Each motor and lamp cable of our underwater vehicle enters the hull through a fitting in the end cap, ten to a vehicle, 3,000 a year. The cable is 4.5 mm across and already joined to a motor or lamp, so it must not be twisted when the fitting is tightened. Water may not creep along it at 5 bar, fresh or salt.

The cap has a plain 10.2 mm hole, 8.5 mm long, at the bottom of a hexagonal pocket 15.2 mm across flats and 1.5 deep. Round the hole a recess of 13.7 × 1.15 mm holds an O-ring of 10 × 1.5 mm. Inside, an M10 × 1 nut 3 mm thick draws the fitting down. Neighbouring holes are 18 mm apart.

If the fitting can't turn, neither can the cable. Its head is therefore a 15 mm hexagon that the cap's pocket holds while the nut turns inside. I turn it from aluminium hexagon bar, which brings the flats with it, and anodise it.

The stem is 10 mm across and 13 mm long. Its first 6 mm are plain, and the thread covers the rest, where the nut runs between 8.5 and 11.5 mm. The head's flat underside squeezes the O-ring from 1.5 to 1.15 mm.

Water along the cable is stopped by resin. A cup 8 mm across and 9 deep opens outward through a short barrel and leaves 1.75 mm of resin all round the jacket. Below it the hole narrows to 5.5 mm, so pressure drives the plug against a shoulder. The load is small: 5 bar on 8 mm is 25 N, or 0.11 MPa of shear along the cup's wall.

The model, in CadQuery:

```python
"""Feed-through."""

import math

import cadquery as cq

PORT_AF = 15
PORT_CORNERS = 16.6
PORT_HEAD = 6
PORT_SHANK = 13
PORT_BARREL = 12
CUP_D = 8
CUP_L = 9
PORT_BORE = 5.5


def about_axis(points):
    """The half section between a contour and the z axis."""
    return cq.Workplane("XZ").polyline([(0, points[0][1]), *points, (0, points[-1][1])]).close()


PORT_STEM = [(4.3, -PORT_SHANK), (5, 0.7 - PORT_SHANK), (5, 0)]
HEX_CROWN = [(PORT_CORNERS / 2, 0), (PORT_CORNERS / 2, PORT_HEAD - 0.6), (PORT_AF / 2 - 0.2, PORT_HEAD)]
BARREL = [(5.5, PORT_HEAD), (5.5, PORT_BARREL - 0.5), (5, PORT_BARREL)]


def port_fitting(top):
    """An M10 stem under a hexagon, with the contour top above it."""
    return (
        cq.Workplane("XY")
        .polygon(6, PORT_AF / math.cos(math.radians(30)))
        .extrude(PORT_HEAD)
        .intersect(about_axis(HEX_CROWN).revolve(360, (0, 0), (0, 1)))
        .union(about_axis(PORT_STEM).revolve(360, (0, 0), (0, 1)))
        .union(about_axis(top).revolve(360, (0, 0), (0, 1)))
    )


result = (
    port_fitting(BARREL)
    .faces(">Z")
    .workplane(origin=(0, 0, PORT_BARREL))
    .cboreHole(PORT_BORE, CUP_D, CUP_L)
)
```
